A safety encoder reads the steering angle of a driverless truck from the large steering gear. This small gear drives the encoder's shaft.

- Steering gear: module 3, 135 teeth, 20° pressure angle, 24 mm wide, teeth thinned by 0.18 mm for backlash. It turns ±140° at up to 76°/s.
- Centre distance: 225 mm.
- Encoder shaft: 10 mm diameter, with a 12 mm long seat between a shoulder and a circlip. Its key is 3 mm wide and stands 1.1 mm proud.
- The encoder is fitted with the gear already on it, through a 54 mm hole.
- Torque: only the encoder's own drag, below 0.1 N·m.
- Reading error from backlash: below 0.2° of steering.
- Open to floor dust, rarely greased.
- 40 a year.

Centre distance and module settle the teeth: 2 × 225 / 3 − 135 = 15. That gives a ratio of 9:1 and a tip diameter of 51 mm, which passes the 54 mm hole.

With almost no torque, strength doesn't matter; running dry does. Acetal slides on steel without grease and hardly wears the large gear. The blank is turned, its keyway broached and the teeth hobbed with a standard cutter. At 40 a year a mould wouldn't pay.

The teeth are thinned by 0.18 mm like those of the mating gear. Together that is 0.36 mm of play on a radius of 202.5 mm, or 0.1° of steering.

The gear is 12 mm wide, so it fills the seat between shoulder and circlip. The 3 mm keyway reaches 1.4 mm into the hub, 0.3 more than the key stands proud, and has corners of 0.5 mm radius.

CAD program (FreeCAD, mm):

```python
"""Encoder gear."""

import math
import FreeCAD as App
import Part
from FreeCAD import Vector

STEER_M = 3
ENCODER_TEETH = 15
BACKLASH = 0.06
SIDES = (-1, 1)


def sin(angle):
    return math.sin(math.radians(angle))


def cos(angle):
    return math.cos(math.radians(angle))


def tan(angle):
    return math.tan(math.radians(angle))


def turned(profile):
    points = [Vector(r, 0, z) for r, z in profile]
    face = Part.Face(Part.makePolygon([*points, points[0]]))
    return face.revolve(Vector(0, 0, 0), Vector(0, 0, 1), 360)


def gear_outline(module, teeth):
    """Involute teeth of 20 degrees, the first on +x."""
    pitch = module * teeth / 2
    base, tip, root = pitch * cos(20), pitch + module, pitch - 1.25 * module
    start = max(base, pitch - 0.85 * module)

    def half(r):
        a = math.acos(base / r)
        return math.degrees((math.pi / 2 - BACKLASH) / teeth + tan(20) - math.radians(20) - math.tan(a) + a)

    def polar(r, angle):
        return Vector(r * cos(angle), r * sin(angle), 0)

    step, middle = 360 / teeth, (start + 2 * pitch + tip) / 4
    foot = min(half(start) + math.degrees(0.3 * module / root), 0.46 * step)
    arcs = []
    for a in (k * step for k in range(teeth)):
        for s in SIDES:
            flank = [polar(r, a + s * half(r)) for r in (start, middle, tip)]
            fillet = [polar(root, a + s * foot),
                      polar(0.35 * start + 0.65 * root, a + s * (0.7 * half(start) + 0.3 * foot)),
                      polar(start, a + s * half(start))]
            if s < 0:
                arcs += [fillet, flank]
                arcs.append([polar(tip, a + b * half(tip)) for b in (-1, 0, 1)])
            else:
                arcs += [flank[::-1], fillet[::-1]]
                arcs.append([polar(root, a + b) for b in (foot, step / 2, step - foot)])
    return Part.Face(Part.Wire([Part.Arc(*points).toShape() for points in arcs]))


GEARS = {"Encoder gear": (STEER_M, ENCODER_TEETH, 12, 10, 3, 1.4)}
KEYWAY_R = 0.5


def keyed_gear(module, teeth, width, bore, key, depth):
    gear = gear_outline(module, teeth).extrude(Vector(0, 0, width))
    gear = gear.cut(turned([(0, 0), (bore / 2 + 0.5, 0), (bore / 2, 0.5), (bore / 2, width - 0.5), (bore / 2 + 0.5, width), (0, width)]))
    length = bore / 2 + depth
    keyway = Part.makeBox(length, key, width, Vector(0, -key / 2, 0))
    corners = [e for e in keyway.Edges
               if abs(e.CenterOfMass.x - length) < 1e-6 and abs(e.CenterOfMass.z - width / 2) < 1e-6]
    return gear.cut(keyway.makeFillet(KEYWAY_R, corners))


result = keyed_gear(*GEARS["Encoder gear"])
Part.show(result)
```
